A forklift's battery rolls out through its side. Design the plate that closes the lower part of that opening; one person must lift it off without tools, so keep it under 15 kg.

From the opening's front lower corner: the opening is 547 mm wide between two walls, with a flat sill. The body's upper line is an arc, 400 mm above the sill at the front, 358 at 277 mm back and 260 at the rear. The outer face lies flush with the 20 mm side plate around it. Behind each end a hook plate, 38 to 242 mm above the sill, is welded to your part and drops over pegs. To unhook, everything rises 25 mm. There is 80 mm of free depth behind.

It carries no truck load, but a pallet corner may strike its middle with 1 kN. Indoor use; 100 a year.

Flat plate is enough here: the hooks locate it and the sill carries it. I choose 8 mm S355, laser-cut, which weighs about 11 kg and leaves room for the hook plates within 15.

It is 543 mm wide, so 2 mm stays free at each end, and its top follows the body's arc. An oval hole of 150 x 62 mm near the middle takes a hand.

That hole is also the weakest place. The knock gives 1,000 x 543 / 4 = 136,000 N·mm. Across about 290 mm of remaining height that is 44 MPa.

The lower edge is cut back 3 mm between two feet 28 mm wide. The door stands on those feet, and does not rock on a sill that welding has bowed.

The model, in CadQuery:

```python
"""Battery door.

x runs back from the truck's nose, y up from the ground, z outward from the door's inner face.
The opening's front lower corner lies at x = 553, y = 200.
"""

import cadquery as cq

SKIRT_TOP = 600
WALL_T = 25
BULKHEAD_Y = 528
REAR_Y = 1100
BAY_Y = BULKHEAD_Y + WALL_T
REAR_STEP = 460
SWEEP_VIA = (830, 558)
SILL_Z, SEAM = 200, 2
SIDE_OVAL, SIDE_OVAL_AT = (150, 62), (840, 388)
DOOR_T = 8


def span(xs, ys):
    return (
        cq.Workplane("XY")
        .moveTo(sum(xs) / 2, sum(ys) / 2)
        .rect(abs(xs[1] - xs[0]), abs(ys[1] - ys[0]))
        .extrude(DOOR_T)
    )


plate = (
    cq.Workplane("XY")
    .moveTo(BAY_Y, SILL_Z)
    .lineTo(REAR_Y, SILL_Z)
    .lineTo(REAR_Y, REAR_STEP)
    .threePointArc(SWEEP_VIA, (BAY_Y, SKIRT_TOP))
    .close()
    .extrude(DOOR_T)
    .intersect(span((BAY_Y + SEAM, REAR_Y - SEAM), (SILL_Z, SKIRT_TOP + 50)))
    .cut(span((BAY_Y + 30, REAR_Y - 30), (SILL_Z - 5, SILL_Z + 3)))
    .moveTo(*SIDE_OVAL_AT)
    .ellipse(SIDE_OVAL[0] / 2, SIDE_OVAL[1] / 2)
    .cutThruAll()
)

result = plate
```
